We need the cylindrical wall of an upright nitrogen tank, 150 a year. It joins two dished heads of 273 mm outside diameter and 4 mm wall, with square edges, by girth welds made from outside only. The heads add 6 litres, and the tank must hold at least 45. Up to 950 mm is free between the seams. Two threaded sockets, 40 mm in diameter, enter radially: one 80 mm above the lower seam at 215°, the other 750 mm above it at 180°, counted anticlockwise from above. The tank works at about 0.75 MPa with a small dip twice in every 112 s, and its relief valve opens at 1.1 MPa. The gas is dry; the room is indoors.

Diameter and wall follow the heads, so this can be stock pipe, 273 x 4 mm in P355. A rolled plate would add a long seam to weld and inspect.

At 1.1 MPa the hoop stress away from the openings is 1.1 x 269 / (2 x 4) = 37 MPa, low for this steel.

The bore is 265 mm, so a length of 850 mm holds 47 litres, and the tank about 53 with its heads. It leaves 100 mm above the upper socket's centre, clear of the seam.

Both ends are sawn and bevelled at 50°, with a 1 mm root face. Since the heads' edges are square, the whole weld groove is cut here, and the root can be fused right through from outside.

The two 40 mm holes are cut with a core drill in a saddle jig, which holds their height and angle on the round wall.

The model, in FreeCAD:

```python
"""Nitrogen tank shell."""

import math
import FreeCAD as App
import Part
from FreeCAD import Vector

STOP = 28
TANK_D = 273
TANK_T = 4
TANK_Z = 320
TANK_L = 850
ROOT_FACE = 1
SEAM_BEVEL = 50
SOCKET_D = 40
LOW_SOCKET_Z = 400
LOW_SOCKET_ANGLE = 215
VALVE_STOP = 33
STUB_L = 54
HIGH_Z = 840
VALVE_OFF = STOP + STUB_L + VALVE_STOP
RUNG_L = 4 * VALVE_OFF
PRODUCT_Z = HIGH_Z + RUNG_L / 2
Z = Vector(0, 0, 1)


def turned(points):
    """A profile of (radius, height), revolved about the Z axis."""
    wire = Part.makePolygon([Vector(r, 0, z) for r, z in points + points[:1]])
    return Part.Face(wire).revolve(Vector(0, 0, 0), Z, 360)


def socket_hole(z, angle):
    a = math.radians(angle)
    return Part.makeCylinder(SOCKET_D / 2, TANK_D, Vector(0, 0, z), Vector(math.cos(a), math.sin(a), 0))


# The wall, bevelled at both ends for the girth seams
outer = TANK_D / 2
inner = outer - TANK_T
root = inner + ROOT_FACE
bevel = (outer - root) * math.tan(math.radians(SEAM_BEVEL))
shell = turned([
    (inner, 0),
    (root, 0),
    (outer, bevel),
    (outer, TANK_L - bevel),
    (root, TANK_L),
    (inner, TANK_L),
])

result = shell.cut([
    socket_hole(LOW_SOCKET_Z - TANK_Z, LOW_SOCKET_ANGLE),
    socket_hole(PRODUCT_Z - TANK_Z, 180),
])
Part.show(result)
```
